The pack's ratings and warnings need a place on the upper narrow face of its case. The face is smooth PC-ABS. Measured from the cable end and from the front, the free flat area runs from 36.1 to 135.3 mm along the case and from 1.5 to 18.4 mm across it. A joint between the two case halves crosses this area lengthwise, 6.25 mm from the front; the halves are flush there.

A separate serial label, 8 mm wide and 15.4 long, is stuck on top of yours at the cable end, across the case. Air round the pack reaches 55 °C, and technicians handle it. 200,000 a year.

Polyester film takes print well and stands 55 °C and handling. At 0.1 thick it lies flat over the joint. It comes as printed, adhesive-backed roll and is cut on a steel-rule die.

The label is 98.2 x 15.4 mm. It lies from 36.6 to 134.8 along the case and from 2.3 to 17.7 across it. That centres it on the flat, with 0.5 mm to spare at each end, 0.8 at the front and 0.7 at the back for placing by hand. Only 0.5 mm further back, it would have 0.2 mm left there, which is too little. The label takes nearly all the area there is, and it leaves 90 mm of length for text beside the serial label. Because it bridges the joint, the case can't be opened without lifting or cutting it, which shows that someone has been inside. Corners have a radius of 1, as sharp ones peel first.

The model, in OpenSCAD:

```openscad
// Rating label, centred on the origin with its adhesive side on z = 0.
//
// LABEL_X and LABEL_Y are its place on the case, from the cable end and from the front; here they only give its size.

$fn = 96;

LABEL_X = [36.6, 134.8];
LABEL_Y = [2.3, 17.7];
FILM = 0.1;
LABEL_R = 1;

function size(span) = abs(span[1] - span[0]);

length = size(LABEL_X);
width = size(LABEL_Y);
thickness = FILM;

linear_extrude(height = thickness)
    offset(r = LABEL_R)
        offset(delta = -LABEL_R)
            square([length, width], center = true);
```
